Close the filling neck of a 10 litre pesticide tank on a drone, so that it doesn't leak in flight and opens with a gloved hand. The neck is 70 mm across and 21 mm high. Outside, it has 0.9 of a turn of a ridge with 5 mm pitch, 1.5 mm high, which begins 9.8 mm below the rim and rises from there. A basket strainer hangs in the neck by a rim 1.6 mm thick and 53 mm across, and round it lies a flat gasket of 74 × 54 × 2 mm. Air must enter as the tank empties, through a duckbill valve that snaps into a 6 mm hole in a 3 mm wall. 3,000 a year.

Polypropylene resists the chemicals and is springy, and the thread makes use of that. A core that unscrews would make the mould dear for 3,000 caps. Instead the inner thread is only 0.9 mm high, and the cap is pushed off the core. It stretches by 0.9 / 36.7 = 2.5 % and springs back. About 0.7 mm still hooks under the neck's ridge, along its whole 0.9 of a turn.

The ceiling comes down on the strainer's rim, which squeezes the gasket from 2 to 1.6 mm. That 20 % is set by the parts, however hard the user turns.

The skirt is 16 mm deep, which covers the neck's thread and stays clear of the tank. Outside, 24 ribs give a wet glove its grip. The top is 3 mm thick, as the valve's groove needs, and the 6 mm vent hole is in its middle.

The part in CadQuery (millimetres):

```python
"""Filler cap."""

import math
import cadquery as cq

LOCK_PITCH = 5
LOCK_DEPTH = 1.5
LOCK_FLANK = 30
FILLER_D = 70
VENT_D = 6
CAP_WALL = 3
CAP_DEPTH = 16
NECK_THREAD_Z = -11.4
CAP_THREAD_H, CAP_CREST, CAP_CREST_DRAFT, CAP_TURNS = 0.9, 2.6, 4, 1.8  # low enough to strip off the mould's core


def tan(degrees):
    return math.tan(math.radians(degrees))


def coarse_thread(turns, crest_r, crest, height=LOCK_DEPTH, crest_draft=0):
    """A stretch of the trapezoidal thread of neck and cap, about z, starting on +x at z = 0. With a negative height its ridge points inward."""
    depth = height + math.copysign(0.4, height)
    foot = crest / 2 + abs(depth) * tan(LOCK_FLANK)
    path = cq.Wire.makeHelix(LOCK_PITCH, LOCK_PITCH * turns, crest_r)
    return (
        cq.Workplane("XZ")
        .polyline([(crest_r - depth, -foot), (crest_r + crest * tan(crest_draft), -crest / 2), (crest_r, crest / 2), (crest_r - depth, foot)])
        .close()
        .sweep(path, isFrenet=True)
    )


def screw_cap(neck_d, ribs):
    """A ribbed cap whose ceiling, at z = 0, presses the gasket on the neck."""
    bore, r = neck_d / 2 + LOCK_DEPTH + 0.2, neck_d / 2 + CAP_WALL + 0.7
    body = (
        cq.Workplane("XZ")
        .polyline([(0, 0), (bore - 0.3, 0), (bore + 0.16, -CAP_DEPTH), (r + 0.3, -CAP_DEPTH), (r, CAP_WALL - 1.5), (r - 1.5, CAP_WALL), (0, CAP_WALL)])
        .close()
        .revolve(360, (0, 0), (0, 1))
    )
    rib = cq.Solid.makeCone(1.4, 1, CAP_DEPTH + 1, pnt=cq.Vector(0, 0, -CAP_DEPTH))
    grip = cq.Workplane("XY").polarArray(r - 0.2, 5, 360, ribs).eachpoint(lambda loc: rib.moved(loc))
    thread = (
        coarse_thread(CAP_TURNS, bore - CAP_THREAD_H, CAP_CREST, -CAP_THREAD_H, CAP_CREST_DRAFT)
        .rotate((0, 0, 0), (0, 0, 1), 90)
        .translate((0, 0, NECK_THREAD_Z - LOCK_PITCH / 2))
    )
    return body.union(grip).union(thread)


vent = cq.Workplane("XY").circle(VENT_D / 2).extrude(CAP_WALL)

result = screw_cap(FILLER_D, 24).cut(vent)
```
